This shaft links a 450 W motor to the worm of a wheelchair gearbox. Distances run from the worm's middle toward the motor. The bought worm has a 12 mm bore, spans −22 to 13 mm and is cross-drilled for a 4 mm pin at −17.5. The worm overhangs two ball bearings, a 6002 at 36 to 45 and a 6001 at 60 to 68, both put on from the worm's side or the motor's as suits. A lip seal for a 14 mm track sits at 48 to 55. A rubber coupling with a 10 mm D-bore, its flat 3.5 mm from the axis, begins at 72; the motor's shaft reaches to 84.5. Torque peaks at 4.3 N m. The mesh adds 870 N along the shaft, either way, and about 310 N in each cross direction. The gearbox is full of grease. Ten a year.

Overhang settles the thick end. Between worm and bearing the shaft is 20 mm, which gives the worm a shoulder at 13 mm and the 6002 one at 36 mm. The weakest place is the 12 mm seat beside the worm. There the mesh forces make about 14 N m, or 85 MPa, modest for 42CrMo4.

Toward the motor the diameters only fall: 15, 14, 12 and 10 mm. So neither a bearing ring nor the seal's lip is dragged over another's seat. The seal's track is induction hardened, and all seats are ground after turning.

The step at 60 mm is shaped for the seal. The lip is about 13 mm across when free, and a 0.4 mm chamfer there would leave a blunt 13.2 mm edge that can cut it as the shaft goes in. So the step has a lead-in at 20° to the axis, from 14 mm at 57.4 down to 12.1 mm at 60. That leaves the 6001 no shoulder, but it takes no thrust there; it is pressed on just until the clip's groove is clear.

Thrust toward the motor goes through the 20 mm shoulder. Thrust the other way goes through a clip in a 9 mm groove behind the 6001. A 3.97 mm reamed hole grips the cross pin. Torque puts 4.3 / 0.012 = 358 N on each of its shear planes, and thrust away from the motor adds 435 N at right angles: together 563 N, or 45 MPa. The D-flat starts at 72 mm, and the shaft ends at 83.5, 1 mm short of the motor's.

The model, in FreeCAD:

```python
"""Worm shaft."""

import FreeCAD as App
import Part
from FreeCAD import Vector

X = Vector(1, 0, 0)
Z = Vector(0, 0, 1)
WORM_L = 26
WORM_BORE = 12
WORM_HUB_L = 9
CROSS_PIN_D = 4
NEAR_BEARING = 36
FAR_BEARING = 60
BELL_FLOOR = 68
COUPLING_AT = (72, 96)
WORM_START = -WORM_L / 2 - WORM_HUB_L
WORM_END = 83.5
COUPLING_FLAT = 3.5
WORM_TRACK = 14
SEAL_LEAD_IN = (12.1, 2.6)  # small end and length: at 20 degrees to the axis, the seal's lip rides up it uncut
WORM_PIN_AT = WORM_START + WORM_HUB_L / 2
WORM_SHAFT = [
    (WORM_BORE - 0.02, WORM_START), (WORM_BORE - 0.02, WORM_L / 2),
    (20, WORM_L / 2), (20, NEAR_BEARING),
    (15.01, NEAR_BEARING), (15.01, NEAR_BEARING + 9),
    (WORM_TRACK, NEAR_BEARING + 9), (WORM_TRACK, FAR_BEARING - SEAL_LEAD_IN[1]),
    (SEAL_LEAD_IN[0], FAR_BEARING), (12.01, FAR_BEARING),
    (12.01, COUPLING_AT[0]), (10, COUPLING_AT[0]), (10, WORM_END),
]
WORM_SHAFT_GROOVES = [(9, BELL_FLOOR, BELL_FLOOR + 1.15)]


def half_section(outer, bevel=0.5):
    """The corners of a turned piece in the XZ plane, from the foot of its outside, with its square outer corners chamfered."""
    points = [Vector(d / 2, 0, z) for d, z in outer]
    points += [Vector(0, 0, outer[-1][1]), Vector(0, 0, outer[0][1])]
    section = []
    for k, point in enumerate(points):
        before, after = point - points[k - 1], points[(k + 1) % len(points)] - point
        size = min(bevel, 0.4 * before.Length, 0.4 * after.Length)
        before.normalize()
        after.normalize()
        if k < len(outer) and before.cross(after).y < -0.99:
            section += [point - before * size, point + after * size]
        else:
            section.append(point)
    return section


def turned(outer, grooves):
    section = half_section(outer)
    face = Part.Face(Part.makePolygon(section + [section[0]]))
    blank = face.revolve(Vector(0, 0, 0), Z, 360)
    for d, start, end in grooves:
        foot = Vector(0, 0, start)
        ring = Part.makeCylinder(20, end - start, foot).cut(Part.makeCylinder(d / 2, end - start, foot))
        blank = blank.cut(ring)
    return blank


shaft = turned(WORM_SHAFT, WORM_SHAFT_GROOVES)

pin_hole = Part.makeCylinder((CROSS_PIN_D - 0.03) / 2, WORM_BORE, Vector(WORM_BORE / 2, 0, WORM_PIN_AT), -X)
shaft = shaft.cut(pin_hole)

flat = Part.makeBox(10 - COUPLING_FLAT, 20, WORM_END, Vector(COUPLING_FLAT, -10, COUPLING_AT[0]))
shaft = shaft.cut(flat)

result = shaft.removeSplitter()
Part.show(result)
```
